A launcher's core swings on a pivot, driven by a crank whose pin slides in a radial slot of a still plate. Design the arm that joins shaft and pin.
- Shaft: vertical, 39 from the pivot, 8 mm, 6.8 over the one flat on its last 12, and a pilot for a 2.9 screw in its end. It is moulded and narrows downward, with 0.6 degrees of draft a side: the 8 is at z = 20.5; at z = 12 it is 7.8 across and 6.8 over the flat, and at its end 7.55 and 6.53. Datum: the shaft's end, z = 0, z up.
- Swing wanted: 16 degrees each way.
- Pin: 4 mm steel dowel, 16 long. Its lower end should reach z = -10.5, in the slot.
- The slotted plate's top is at z = -4.8; the shaft's bearing ends at z = 12.2. Nothing may reach further than 16.5 from the shaft's axis.
- Load on the pin: 35 N sideways at z = -7.7, at up to 20 rpm.
- The pin must not be able to work its way out upward.
- 12,000 a year.

The throw follows from the swing: 39 × sin 16.1° = 10.8. With a boss 8 across round the pin, the arm reaches 14.8 from the shaft, inside the 16.5.

Acetal, injection moulded, takes the load in one small piece. A hub 12.4 across grips the shaft's full 12 mm flat, and a 1.5 cap below it seats the screw. The hub ends just under the bearing, and the screw's head still clears the plate.

The pin is pressed 7 deep from below into a hole 0.08 under its size, and the boss is closed above it, so it can't creep upward. The load acts 6.2 below the arm, or 9.7 from the middle of the grip: 35 × 9.7 = 340 N mm. The pressure at the hole's edge is then 6 × 340/(4 × 7²) + 35/(4 × 7) = 12 MPa, modest for acetal. A web 4 wide and as high as the grip joins the two bosses.

The part in FreeCAD (millimetres):

```python
"""Crank. z = 0 is its underside, 1.5 below the shaft's end."""

import FreeCAD as App
import Part
from FreeCAD import Vector
from math import radians, sqrt, tan

DRAFT = 0.6  # degrees, on ribs, bosses and inner walls
WALL = 2  # nominal wall round shaft and pin
CLEAR = 3.2
ROD_D = 8
ROD_FLAT = 6.8
ROD_L = 20.5
ROD_FLAT_L = 12
ROD_PLAY = 0.12
CRANK_R = 10.8
CRANK_PIN = 4
CRANK_GRIP = 7
CRANK_END = 1.5


def lean(height, angle=DRAFT):
    return abs(height) * tan(radians(angle))


def peg(x, d, z0, z1, draft=DRAFT):
    """Bosses or cored holes, d across at z0 and narrowing toward z1."""
    way = Vector(0, 0, 1 if z1 > z0 else -1)
    return Part.makeCone(d / 2, d / 2 - lean(z1 - z0, draft), abs(z1 - z0), Vector(x, 0, z0), way)


def bore(x, d, z0, z1):
    """Pin holes and seats, without draft."""
    return Part.makeCylinder(d / 2, z1 - z0, Vector(x, 0, z0))


def lead_in(x, d, z, way, size=0.4):
    """Chamfers the mouths of holes at z; way is +1 where the holes run upward."""
    return peg(x, d + 2 * size, z, z + way * (size + 0.1), draft=45)


def rib(x0, x1, z0, z1, thick):
    root = thick / 2
    top = root - lean(z1 - z0)
    section = Part.makePolygon([
        Vector(x0, -root, z0),
        Vector(x0, root, z0),
        Vector(x0, top, z1),
        Vector(x0, -top, z1),
        Vector(x0, -root, z0),
    ])
    return Part.Face(section).extrude(Vector(x1 - x0, 0, 0))


def rod_section(r, flat, z):
    y = sqrt(r**2 - flat**2)
    a, b = Vector(flat, y, z), Vector(flat, -y, z)
    arc = Part.Arc(a, Vector(-r, 0, z), b).toShape()
    return Part.Wire([arc, Part.LineSegment(b, a).toShape()])


def rod_end(play, shoulder, way):
    """The rod's end, with its flat toward +x; or with play the socket for it."""
    r = ROD_D / 2 - lean(ROD_L - ROD_FLAT_L) + play / 2
    flat = ROD_FLAT + play - r
    taper = lean(ROD_FLAT_L)
    return Part.makeLoft([
        rod_section(r, flat, shoulder),
        rod_section(r - taper, flat - taper, shoulder + way * ROD_FLAT_L),
    ], True, True)


high = CRANK_END + ROD_FLAT_L
crank = peg(0, ROD_D + 2 * WALL + 0.4, 0, high).multiFuse([
    peg(CRANK_R, CRANK_PIN + 2 * WALL, 0, CRANK_GRIP + CRANK_END),  # closed above, so that the pin can't creep upward
    rib(ROD_D / 2, CRANK_R, 0, CRANK_GRIP, 2 * WALL),
]).removeSplitter()
for hole in (
    rod_end(ROD_PLAY, high, -1),
    lead_in(0, ROD_D - 0.1, high, -1),
    bore(0, CLEAR, 0, CRANK_END),
    bore(CRANK_R, CRANK_PIN - 0.08, 0, CRANK_GRIP),
    lead_in(CRANK_R, CRANK_PIN - 0.08, 0, 1),
):
    crank = crank.cut(hole)

result = crank.removeSplitter()
Part.show(result)
```
